Where a drop-leaf table's fixed top meets a leaf, each of the two panels needs an edge piece that holds the hinges and takes the knock when the leaf is lifted 2° past level and the edges close. It joins a 25 mm thick, 700 mm long board with a groove 8 mm wide and 8.5 mm deep on its mid-plane, and runs the panel's full 780 mm; measured from the seam edge and the middle of the length, 4 × 25 mm screws come up through 2 mm hinge flaps at 12 mm in, 277 and 333 mm along, and at 16 mm in, 305 mm along, on both sides of the middle. A hinge pulls with up to about 220 N, a 0.5 mm skin covers both faces, and 8,000 pieces are needed a year.

Hinge screws and a closing edge both call for solid wood, so this is an oak strip with its grain along the seam. At 28 mm wide, it leaves at least 12 mm of oak between any screw's centre line and either side.

The pilots are 2.8 mm across and 21.5 mm deep in the strip, which is 22 mm from the finished underside. They stop short of the top face.

A tongue 7.8 mm thick and 8 mm long locates the strip in the board. It is 664 mm long, 18 mm short of the board at each end.

The seam face stays square. A leaf lifted too far closes on it along a line just below the top chamfer, in solid oak. Only 0.3 mm of the chamfer that eases the skin reaches into the oak. The strip's ends are rounded at 12 mm radius, routed together with the rest of the panel.

CAD program (CadQuery, mm):

```python
"""Hinge lipping: x runs from the board's edge to the seam edge at x = LIP_W, y from the middle of the length.

z = 0 is the board's mid-plane, and the hinges are underneath, at -z.
"""

import cadquery as cq

TOP_L = 780  # along the hinges
SEAM = 1  # set with shims as the hinges are fitted; it lets a leaf rise 2° past level
SEAM_EASE = 0.8  # goes through the veneer, so that a seam closes on solid oak
CORE_T = 25
VENEER_T = 0.5  # on both faces, so that a top stays flat
LIP_W = 28
END_LIP_W = 40  # under the veneer
CROWN_R, CROWN_FLAT = 12, 4  # edge profile
TONGUE, TONGUE_SET_BACK = 8, 18
FIT = 0.2  # glue room
INSIDE_R = 7  # routed inside corners
HINGE_Y = 305
FLAP_HOLES = [(12.5, -28), (16.5, 0), (12.5, 28)]
PILOT_D, PILOT_DEPTH = 2.8, 22
CORE_L = TOP_L - 2 * END_LIP_W
PIN_X = LIP_W + SEAM / 2

# Where the screws of the hinge flaps enter the lipping
TOP_SCREWS = [(PIN_X - x, hinge_y + y) for hinge_y in (-HINGE_Y, HINGE_Y) for x, y in FLAP_HOLES]

# The ends are crowned and the edges at the seam are eased
strip = (
    cq.Workplane("XY")
    .box(LIP_W, TOP_L, CROWN_FLAT + 2 * CROWN_R, centered=(False, True, True))
    .edges("|X")
    .fillet(CROWN_R)
    .intersect(cq.Workplane("XY").box(2 * TOP_L, 2 * TOP_L, CORE_T))
    .faces(">X")
    .edges("|Y")
    .chamfer(SEAM_EASE - VENEER_T)
)

pilots = (
    cq.Workplane("XY", origin=(0, 0, -CORE_T / 2))
    .pushPoints(TOP_SCREWS)
    .circle(PILOT_D / 2)
    .extrude(PILOT_DEPTH - VENEER_T)
)

tongue_l = CORE_L - 2 * TONGUE_SET_BACK
tongue = (
    cq.Workplane("XY")
    .moveTo(-TONGUE, 0)
    .lineTo(-TONGUE, tongue_l / 2)
    .lineTo(-INSIDE_R, tongue_l / 2)
    .tangentArcPoint((INSIDE_R, INSIDE_R))
    .lineTo(1, tongue_l / 2 + INSIDE_R)
    .lineTo(1, 0)
    .mirrorX()
    .extrude((TONGUE - FIT) / 2, both=True)
)

result = strip.cut(pilots).union(tongue)
```
